Magnets in the collar of a funnel's cup must never meet water. They go in from below, and this part shuts the pocket behind them.

Interface, all on one axis:
- The cup is clear amber PPSU.
- The pocket is open between 61.8 and 70.2 mm diameter.
- A flat ledge on each side of it, recessed 1.2 mm, extends the opening to 59.6 and 72.4 mm.

The part may not stand below the collar's face, because the gap there sets the magnetic pull. The magnets press on it with up to 46 N, spread round the ring. The joint has to stay watertight through repeated 121 °C steam, and no adhesive may be exposed. 5,000 are needed a year.

A watertight joint with nothing exposed means welding, so the ring is of the cup's own resin, amber PPSU. It is injection moulded between two plates and welded ultrasonically.

It is a flat ring, 59.8 to 72.2 mm in diameter, which leaves 0.1 mm a side in the recess. At 1.2 mm thick it lies flush with the collar. The load is small: 46 N round about 200 mm of magnet, over a 4.2 mm span, bends it to less than 1 MPa.

Two ridges, 0.5 mm wide and 0.3 mm high, stand on the upper face at 61 and 71 mm diameter, one over each ledge. They concentrate the energy and melt into a seal on both sides of the pocket. Both lie on one level, so a flat tool can press them evenly. Chamfers of 0.2 mm on the upper edges take the flash and keep it out of the magnetic gap.

The part in CadQuery (millimetres):

```python
"""Collar closure."""

import cadquery as cq

PLAY = 0.1
MAGNET_R = 34.5
MAGNET_BORE_R = 31.5
MAGNET_BED = 0.5
POCKET_R, POCKET_IN_R = MAGNET_R + MAGNET_BED, MAGNET_BORE_R - MAGNET_BED
COLLAR_CLOSURE_T = 1.2
WELD_H, WELD_W, WELD_LEDGE, FLASH_TRAP = 0.3, 0.5, 1.2, 0.2  # energy directors and the ledges that they meet
CLOSURE_R, CLOSURE_IN_R = POCKET_R + WELD_LEDGE, POCKET_IN_R - WELD_LEDGE


def weld_ridge(r, z):
    """Section of an energy director that stands on the face at z."""
    return (
        cq.Workplane("XZ")
        .polyline([(r - WELD_W / 2, z), (r + WELD_W / 2, z), (r, z + WELD_H)])
        .close()
    )


# A flat ring, welded on one level; its chamfers take the flash
bore, edge, top = CLOSURE_IN_R + PLAY, CLOSURE_R - PLAY, COLLAR_CLOSURE_T
closure = (
    cq.Workplane("XY")
    .circle(edge)
    .circle(bore)
    .extrude(top)
    .faces(">Z")
    .edges()
    .chamfer(FLASH_TRAP)
)
for r in (POCKET_IN_R - WELD_W, POCKET_R + WELD_W):
    closure = closure.union(weld_ridge(r, top).revolve(360, (0, 0, 0), (0, 1, 0)))

result = closure
```
